A conveyor roller that bridges the gap at the end of a turning deck runs round a fixed axle, held between two 8 mm side plates. The plates' inner faces are 1200 mm apart, and each has an 11 mm hole for an M10 screw. Measured from each plate, a 7 mm sleeve comes first, then 1 mm of float, then a 6004 ball bearing: 20 mm bore, 12 mm wide, from 8 to 20 mm. A pallet that rides on half of its rollers puts 6 kN on this one. We need 240 axles a year.

The screws must clamp the axle and leave the bearings free, so the axle itself fills the 1200 mm between the plates. I saw it from 30 mm C45 bright bar, turn its ends down and grind the last 20 mm of each to 20 mm. A 21 mm bar would save most of the turning, but its half-millimetre shoulder is too low to stop the bearing's inner ring squarely: a 6004's corner is rounded by at least 0.6 mm, and it wants a shoulder of at least 23.2 mm across. So the shoulders are 25 mm, which still stays within the inner ring's 27 mm.

Each bearing carries 3 kN, 14 mm from its plate: 42 N m. With the M10 thread taken out of the section, that is about 57 MPa. The axle is strong enough, but a long middle of 21 mm bar would be too limber. The 8 mm plates can't be trusted to hold the ends straight, and with ends that tilt freely the 42 N m runs through all 1172 mm between the bearings: 42,000 × 1172 / (2 × 210,000 × 9550) = 0.0123 rad, or 0.7° at each bearing, where a 6004 bears about 0.17°. So the middle is 30 mm thick, which still passes through the roller's 32 mm bores; only the last 5 mm before each bearing is turned down to the 25 mm shoulder. With these thinner ends the axle still tilts 42,000 / 210,000 × (575 / 39,760 + 5 / 19,170 + 6 / 7850) = 0.0031 rad, or 0.18°. But the roller's 89 × 2.5 mm tube sags the same way: with only a third of the load on its middle, its ends tilt 2000 × 1172² / (16 × 200,000 × 636,000) = 0.0013 rad, or 0.08°, so the bearings see about 0.1°. The axle's middle sags 42,000 × 1172² / (8 × 210,000 × 39,760) = 0.86 mm, so it would clear the bores, with their 1 mm of room all round, even if the tube stayed straight. The threads are 24 mm deep, and a 0.3 mm lead-in helps the bearings on.

CAD program (FreeCAD, mm):

```python
"""Long joining axle."""

import FreeCAD as App
import Part
from FreeCAD import Vector

PITCH = {3: 0.5, 4: 0.7, 5: 0.8, 6: 1, 8: 1.25, 10: 1.5, 12: 1.75, 20: 2.5}
BEARING = {6004: (20, 27, 42, 12), 6001: (12, 17.1, 28, 8)}  # bore, over the inner ring, outside, width
LEAD_IN = 0.5  # usual chamfer on shaft ends; this axle takes AXLE_LEAD_IN instead
SHAFT_GRIP = 0.01
UP = Vector(0, 0, 1)
DOWN = Vector(0, 0, -1)
AXLE_D = 20
AXLE_BAR = 30
AXLE_SHOULDER = (25, 5)  # diameter, length: it stops the inner ring, and keeps the bar off the outer one
AXLE_LEAD_IN = 0.3
AXLE_SCREW = 10
BEARING_IN = 8
AXLE_SEAT = BEARING_IN + BEARING[6004][3]
JOINING_HALF = (600, 400)


def facing(way, points):
    """Places at the points, with their z along way."""
    return [(Vector(*p), way) for p in points]


def drill(piece, d, depth, places):
    """The piece with holes in it, from each place along its -z."""
    for point, way in places:
        piece = piece.cut(Part.makeCylinder(d / 2, depth, point, -way))
    return piece


def tap_blind(piece, d, depth, places):
    """Blind threads, with the tap drill's hole three pitches deeper."""
    piece = drill(piece, d, depth, places)
    return drill(piece, round(d - PITCH[d] + 0.01, 1), depth + 3 * PITCH[d], places)


def half_section(points):
    """A face through (radius, z) points, to be revolved about z."""
    corners = [Vector(x, 0, z) for x, z in points]
    return Part.Face(Part.makePolygon(corners + corners[:1]))


def axle(d, shoulder, bar, length, seat, thread=0, depth=0, lead_in=LEAD_IN):
    """A bar along z, turned down to d at both ends; the bearings stop on its shoulders."""
    r, (collar, run) = (d + SHAFT_GRIP) / 2, shoulder
    end = [(0, 0), (r - lead_in, 0), (r, lead_in), (r, seat), (collar / 2, seat), (collar / 2, seat + run), (bar / 2, seat + run)]
    profile = half_section(end + [(x, length - z) for x, z in end[::-1]])
    shaft = profile.revolve(Vector(0, 0, 0), UP, 360)
    if thread:
        shaft = tap_blind(shaft, thread, depth, facing(UP, [(0, 0, length)]) + facing(DOWN, [(0, 0, 0)]))
    return shaft


length = 2 * JOINING_HALF[0]

result = axle(AXLE_D, AXLE_SHOULDER, AXLE_BAR, length, AXLE_SEAT, AXLE_SCREW, 24, AXLE_LEAD_IN)
Part.show(result)
```
